The end cover of an outrunner's rotor joins its magnet ring to shaft and propeller. Datum: the ring's upper edge, z toward the propeller.

- Ring: 158 mm bore, 167 mm outside, with three 3 mm holes for stainless coiled spring pins at 120°, z = -3.5. Its magnets end at z = -8.
- Shaft flange, 52 mm across, at z = 4, with a 20 mm pilot, four M6 threads at (±14, ±14) and two M4 at (±20, 0).
- The propeller hub sits at z = 9. Its M6 screws pass through to the flange.
- Fixed windings reach z = -1.5 out to 63 mm radius, and -3.5 out to 72.5 mm. Their leads reach -0.9 out to 58 mm.
- Four M6 heads, 10 mm across, lie below on a 42 mm radius at 25°, 155°, 205° and 335°, and must come out with the cover on.
- 90 N·m at peak, 2,900 rpm.
- The windings need an air flow. Half the motors hang inverted in rain. 480 a year.

The cap has to centre the ring on the shaft, so its lip and its 20 mm bore are turned in one chucking, from 6061-T6. A 5 mm web fills the space between shaft flange and propeller hub.

To move air without a separate fan, twelve vanes stand under the web, 9 mm thick and 4 mm high. The gaps between them open over the ring's edge. Each vane ends in a tab that goes 7 mm into the ring and is bonded there. The tabs are 4 mm thick and clear the windings by 2.5 mm. Three of them also take pins. If the bond let go, the pins alone would carry 90 N·m / 0.079 m = 1.14 kN, or 380 N each. A coiled pin of that size takes about 2 kN in single shear.

Four 11 mm holes let the screws below out. Six 6 mm holes drain the cap where it is the lowest part. They lie in opposite pairs, at (±26, ±40) and (0, ±44): with three on one side only, 1.15 g would be missing at 41 mm radius, which would leave the cap 47 g·mm out of balance and pull with 4.4 N at 2,900 rpm. The two M4 holes are countersunk, so the hub sits flat.

The model, in build123d:

```python
"""Bell cap. Its vanes end in tabs that are bonded and pinned in the ring. The ring's upper edge, the brief's datum, is at z = 66 here."""

from math import cos, radians, sin
from build123d import *

CLEAR = {3: 3.4, 4: 4.5, 5: 5.5, 6: 6.6, 8: 9}
COUNTERBORE = {4: 9, 5: 10, 6: 11, 8: 14}
LEAD = 0.5  # lead-in chamfer
BASE_SCREW_R = 42
BASE_SCREW_ANGLES = (25, 155, 205, 335)
BELL_D = 167
BELL_ID = 158
BELL_TOP = 75
BELL_WEB = 5
BELL_SPIGOT = 7
BELL_EDGE = 3
VANES, VANE_T, VANE_HEIGHT, VANE_FROM, TAB_T = 12, 9, 4, 52, 4  # a fan under the cap throws the air out over the ring's edge
RING_PIN = (3, 8)
RING_PIN_ANGLES = (0, 120, 240)
BELL_SCREW = 20
DRAIN_HOLES, DRAIN_D = [(-26, 40), (0, 44), (26, 40), (-26, -40), (0, -44), (26, -40)], 6  # in opposite pairs, for balance
PILOT_D = 20
HUB_SCREW = 14
DOWN = (0, 0, -1)
ON_BASE = (Align.CENTER, Align.CENTER, Align.MIN)
CUT = Mode.SUBTRACT


def polar(r, angle, about=(0, 0)):
    return about[0] + r * cos(radians(angle)), about[1] + r * sin(radians(angle))


BASE_SCREWS = [polar(BASE_SCREW_R, a) for a in BASE_SCREW_ANGLES]
WEB_Z = BELL_TOP - BELL_WEB
RING_TOP = WEB_Z - VANE_HEIGHT


def four(x, y):
    return [(sx * x, sy * y) for sx in (1, -1) for sy in (1, -1)]


def level(points, z):
    return [(x, y, z) for x, y in points]


def bore(d, depth, points, way=DOWN, lead=0):
    """Round holes in the open part, with a lead-in chamfer if asked for."""
    with Locations(*[Plane(p, z_dir=way) for p in points]):
        Cylinder(d / 2, depth, align=ON_BASE, mode=CUT)
        if lead:
            Cone(d / 2 + lead, d / 2, lead, align=ON_BASE, mode=CUT)


def both(half):
    return -half, half


def turned(profile):
    """A solid of revolution about z from (diameter, z) corners."""
    with BuildSketch(Plane.XZ) as section:
        Polygon(*[(d / 2, z) for d, z in profile], align=None)
    revolve(section.sketch, Axis.Z)


def radial(d, z, angles):
    """Points on a rim, each with its way toward the axis."""
    return [((*polar(d / 2, a), z), (*polar(-1, a), 0)) for a in angles]


LIP_Z = RING_TOP - BELL_SPIGOT
RING_PINS = radial(BELL_D, RING_TOP - BELL_SPIGOT / 2, RING_PIN_ANGLES)
TAB_D = BELL_ID - 2 * TAB_T
BELL_OUTSIDE = [(BELL_ID - 1, LIP_Z), (BELL_ID - 0.05, LIP_Z + 1), (BELL_ID - 0.05, RING_TOP), (BELL_D, RING_TOP), (BELL_D, BELL_TOP - BELL_EDGE), (BELL_D - 2 * BELL_EDGE, BELL_TOP)]
BELL_INSIDE = [(PILOT_D, BELL_TOP), (PILOT_D, WEB_Z + LEAD), (PILOT_D + 1, WEB_Z), (2 * VANE_FROM, WEB_Z), (2 * VANE_FROM, RING_TOP), (TAB_D, RING_TOP), (TAB_D, LIP_Z)]
BELL_SCREWS, BELL_SINK = [(x, 0) for x in both(BELL_SCREW)], 9.4  # for ISO 10642 M4

with BuildPart() as piece:
    turned(BELL_OUTSIDE + BELL_INSIDE)
    with BuildSketch(Plane.XY.offset(WEB_Z)):
        Circle(BELL_D)
        with PolarLocations(BELL_D / 2, VANES):
            Rectangle(BELL_D - VANE_FROM, VANE_T, mode=CUT)
    extrude(amount=LIP_Z - WEB_Z, mode=CUT)
    for point, inward in RING_PINS:
        bore(RING_PIN[0], RING_PIN[1] + 2, [point], inward)
    bore(CLEAR[6], BELL_WEB, level(four(HUB_SCREW, HUB_SCREW), BELL_TOP))
    bore(CLEAR[4], BELL_WEB, level(BELL_SCREWS, BELL_TOP), lead=(BELL_SINK - CLEAR[4]) / 2)
    bore(COUNTERBORE[6], BELL_WEB, level(BASE_SCREWS, BELL_TOP))
    bore(DRAIN_D, BELL_WEB, level(DRAIN_HOLES, BELL_TOP))

result = piece.part
```
